A servo motor lies in the open beside the robot's elbow, and its underside and outer side need a guard against weld spatter and knocks. The guard carries only its own weight.

Take the motor's shaft axis and its mounting face as datum; "ahead" means from that face along the body. The motor is 60 mm square and 138 mm long. Its plug enters from below, 54 mm ahead, is 21 mm across and hangs 30 mm under the body; it must come out with the guard in place. The housing wall ends 8 mm ahead. Two lugs on it offer a flat vertical face, 39.7 mm outboard of the axis, with M4 threads 18 mm ahead, one 13.6 mm below the axis and one 14.4 mm above. The motor needs air round it. The robot's forearm turns close past the motor's end, about an axis parallel to the shaft's, 118.3 mm inboard of it and 12.4 mm higher. From 140 mm ahead it sweeps a radius of 106 mm, and from 148 mm ahead a wider one; the guard must keep clear of both. Make 1,500 a year.

Two sides to cover and one mounting face call for an L: one laser-cut blank of 3 mm S235, bent once. It is bolted at one end only and reaches 128 mm past its screws, so I want a stiff plate; the bend along its length helps too. Tooling is nil.

The upright leg sits on the lugs and runs from 10 to 146 mm ahead, 8 mm past the motor's end and 2 mm short of the forearm's wider sweep. It stands 9.7 mm off the motor's side. The lower leg lies 16.6 mm under the motor, so air can pass on both sides. It is 70 mm wide, which keeps its inner edge 108 mm from the forearm's axis, 2 mm outside the narrower sweep, and it starts 32 mm ahead; only the upright leg goes on to the lugs.

A 26 mm hole in the lower leg lets the 21 mm plug through with 2.5 mm all round, so the motor can be unplugged without removing the guard. The bend has a 3 mm inner radius, equal to the thickness. Two 4.5 mm holes take the screws, and the piece is powder coated black.

The model, in OpenSCAD:

```openscad
/*
Motor shield.

The origin is on the robot's elbow axis, not on the motor. The motor's shaft axis runs along y at x = 118.3, z = 187.6,
and its mounting face is at y = -102. Ahead is -y, outboard +x and up +z.
*/

$fn = 96;
eps = 0.01;

SHIELD_T = 3;
SHIELD_X = [91, 161];
SHIELD_Z = [138, 214];
SHIELD_Y = [-248, -112];
SHIELD_TAB_Z = 150;
SHIELD_HOLE = [118.282, -156];  // the motor's plug stands in it
SHIELD_HOLE_D = 26;
SHIELD_SCREWS = [[-120, 174], [-120, 202]];  // y, z
SHIELD_SCREW_D = 4.5;
SHIELD_SHORT = -134;  // where the lower leg ends, short of the housing wall

x0 = SHIELD_X[0];
x1 = SHIELD_X[1];
z0 = SHIELD_Z[0];
z1 = SHIELD_Z[1];
t = SHIELD_T;

function arc(centre, r, from, to, steps = $fn / 4) =
    [for (i = [0:steps])
        let (a = from + (to - from) * i / steps)
        centre + r * [cos(a), sin(a)]];

// The bent sheet, seen along y.
module profile() {
    bend = [x1 - 2 * t, z0 + 2 * t];
    polygon(concat(
        [[x0, z0]],
        arc(bend, 2 * t, -90, 0),
        [[x1, z1], [x1 - t, z1]],
        arc(bend, t, 0, -90),
        [[x0, z0 + t]]
    ));
}

difference() {
    union() {
        translate([0, SHIELD_SHORT, 0])
            rotate([90, 0, 0])
                linear_extrude(SHIELD_SHORT - SHIELD_Y[0])
                    profile();
        translate([x1 - t, SHIELD_SHORT - eps, SHIELD_TAB_Z])
            cube([t, SHIELD_Y[1] - SHIELD_SHORT + eps, z1 - SHIELD_TAB_Z]);
    }

    translate([SHIELD_HOLE[0], SHIELD_HOLE[1], z0 - eps])
        cylinder(d = SHIELD_HOLE_D, h = t + 2 * eps);

    for (spot = SHIELD_SCREWS)
        translate([x1 - t - eps, spot[0], spot[1]])
            rotate([0, 90, 0])
                cylinder(d = SHIELD_SCREW_D, h = t + 2 * eps);
}
```
